Housing for one wheel drive of a 5.4 kg robot; 60 a year. It holds the axle's outer bearing and the pinion's far end, and carries motor heat outward.

Datum: motor plate's face z = 0, axle on z, pinion axis at x = 31.

- Axle bearing 20 × 37 × 9 at z = 22 to 31; shaft seal 20 × 28 × 4 at z = 32 to 36.
- Pinion bearing 8 × 16 × 5 at z = 21 to 26. The motor shaft is pressed into it at assembly; that force must not cross its balls.
- Gear Ø41 turns below z = 18.8 and pinion Ø25 below z = 19.3; the axle's Ø33 flange ends at z = 21.6.
- Motor plate: four M4 on radius 30 at ±68° and ±138°; 3 mm dowels at (33, ±22).
- Body wall from z = 28, with a Ø45.4 hole. Metal end cap at z = 32, with a Ø40.4 hole, on the same four M4 positions and (45, 0).
- Loads: 2.9 kN radial at the axle bearing in a fall; 600 N between the gears.

Two bearings must stay in line under shock while heat flows out, so the carrier is 6061 aluminium, milled from solid. The first set-up, from the gear side, cuts the 22 mm deep gear room and both bearing seats together, so their 31 mm spacing does not depend on turning the block over. The second cuts the nose and the seal's seat.

The axle bearing's seat is 36.98 mm, a light press. In the fall it sees 2,900 / (37 × 9) = 8.7 MPa. The room clears the gear by 1 mm and leaves walls of 2.5 mm round the axle and 2.2 mm round the pinion.

The pinion bearing sits 4 mm deep. Behind it a 13 mm hole lets an anvil back the inner ring while the motor shaft goes in.

Four ears are threaded from both faces, for plate and end cap. The fifth thread uses the 6 mm floor. The Ø45 nose passes the body wall and ends in a shoulder at z = 32, where the end cap seats and takes the heat.

The model, in CadQuery:

```python
"""Bearing carrier. Seats to N7 for a 6904 bearing and for a sealed 688 that bears the pinion's far end, and to H8 for a 20 x 28 x 4 seal."""

import math
import cadquery as cq

MODULE = 1
GEAR_TEETH = 39
PINION_TEETH = 23
MOTOR_X = MODULE * (GEAR_TEETH + PINION_TEETH) / 2
CARRIER_H, CARRIER_POCKET = 28, 22
CARRIER_NOSE_D, CARRIER_NOSE_H, CARRIER_TIP_D, CARRIER_TIP_H = 45, 32, 40, 36  # the end cap lies on the nose, round the tip, and sheds the drive's heat
CASE_R, CASE_ROOM_R = (24, 19.5), (21.5, 17.3)  # round the axle and round the pinion
EAR_R, EAR_W, EAR_ANGLES = 30, 10, (68, 138, -138, -68)
CARRIER_EARS = [(EAR_R * math.cos(math.radians(a)), EAR_R * math.sin(math.radians(a))) for a in EAR_ANGLES]
CAP_REAR_SCREW = (45, 0)  # the fifth screw holds the end cap's long end down
DOWELS = [(33, -22), (33, 22)]
DOWEL_HOLE = 2.98
OUTER_BEARING = (20, 37, 9)
PINION_BEARING = (8, 16, 5)
SEAL = (20, 28, 4)
LIP_D = 26.5
OUTER_SEAT = OUTER_BEARING[1] - 0.02
PINION_SEAT = PINION_BEARING[1] - 0.01
PINION_SEAT_DEPTH, ANVIL_WAY = 4, 13  # through this hole an anvil backs the bearing's inner ring while the motor's shaft goes in; the bearing's own seals shut it
CARRIER_THREADS, DOWEL_DEPTH, LEAD_IN = (11, 10), 8, 0.4


def polar(r, angle):
    return (r * math.cos(math.radians(angle)), r * math.sin(math.radians(angle)))


def rounds(d, places, span):
    """Bosses or holes along Z, at places on the two other axes."""
    return cq.Workplane("XY", origin=(0, 0, span[0])).pushPoints(places).circle(d / 2).extrude(span[1] - span[0])


def turned(points):
    """Revolves a profile of (diameter, z) about Z."""
    return cq.Workplane("XZ").polyline([(d / 2, z) for d, z in points]).close().revolve(360, (0, 0), (0, 1))


def egg(radii, distance):
    """Two circles on the X axis and the tangents between them."""
    slant = math.degrees(math.acos((radii[0] - radii[1]) / distance))
    (ax, ay), (bx, by) = polar(radii[0], slant), polar(radii[1], slant)
    return (
        cq.Workplane("XY")
        .moveTo(ax, ay)
        .threePointArc((-radii[0], 0), (ax, -ay))
        .lineTo(distance + bx, -by)
        .threePointArc((distance + radii[1], 0), (distance + bx, by))
        .close()
    )


def case(height):
    """The outline that the carrier and the motor plate share, extruded."""
    body = egg(CASE_R, MOTOR_X).extrude(height)
    for angle in EAR_ANGLES:
        ear = cq.Workplane("XY").pushPoints([polar(0.75 * EAR_R, angle)]).slot2D(EAR_R / 2 + EAR_W, EAR_W, angle).extrude(height)
        body = body.union(ear)
    body = body.union(rounds(8, DOWELS, (0, height)))
    outline = body.faces("<Z").wires().vals()
    return cq.Workplane("XY").newObject(outline).toPending().offset2D(5.5).offset2D(-5.5).extrude(height)


shoulder, seal, floor = CARRIER_POCKET + OUTER_BEARING[2], CARRIER_TIP_H - SEAL[2], CARRIER_POCKET + PINION_SEAT_DEPTH

outer_bore = turned([
    (0, CARRIER_POCKET), (OUTER_SEAT + 2 * LEAD_IN, CARRIER_POCKET), (OUTER_SEAT, CARRIER_POCKET + LEAD_IN),
    (OUTER_SEAT, shoulder), (LIP_D, shoulder), (LIP_D, seal),
    (SEAL[1], seal), (SEAL[1], CARRIER_TIP_H - LEAD_IN), (SEAL[1] + 2 * LEAD_IN, CARRIER_TIP_H), (0, CARRIER_TIP_H),
])
pinion_bore = turned([
    (0, CARRIER_POCKET), (PINION_SEAT + 2 * LEAD_IN, CARRIER_POCKET), (PINION_SEAT, CARRIER_POCKET + LEAD_IN),
    (PINION_SEAT, floor), (ANVIL_WAY, floor), (ANVIL_WAY, CARRIER_H), (0, CARRIER_H),
]).translate((MOTOR_X, 0, 0))

carrier = (
    case(CARRIER_H)
    .union(rounds(CARRIER_NOSE_D, [(0, 0)], (CARRIER_H, CARRIER_NOSE_H)))
    .union(rounds(CARRIER_TIP_D, [(0, 0)], (CARRIER_NOSE_H, CARRIER_TIP_H)))
    .cut(egg(CASE_ROOM_R, MOTOR_X).extrude(CARRIER_POCKET))
    .cut(outer_bore)
    .cut(pinion_bore)
    .cut(rounds(4, CARRIER_EARS, (0, CARRIER_THREADS[0])))
    .cut(rounds(4, CARRIER_EARS, (CARRIER_H - CARRIER_THREADS[1], CARRIER_H)))
    .cut(rounds(3.3, CARRIER_EARS, (0, CARRIER_H)))
    .cut(rounds(4, [CAP_REAR_SCREW], (CARRIER_POCKET, CARRIER_H)))
    .cut(rounds(DOWEL_HOLE, DOWELS, (0, DOWEL_DEPTH)))
)

result = carrier
```
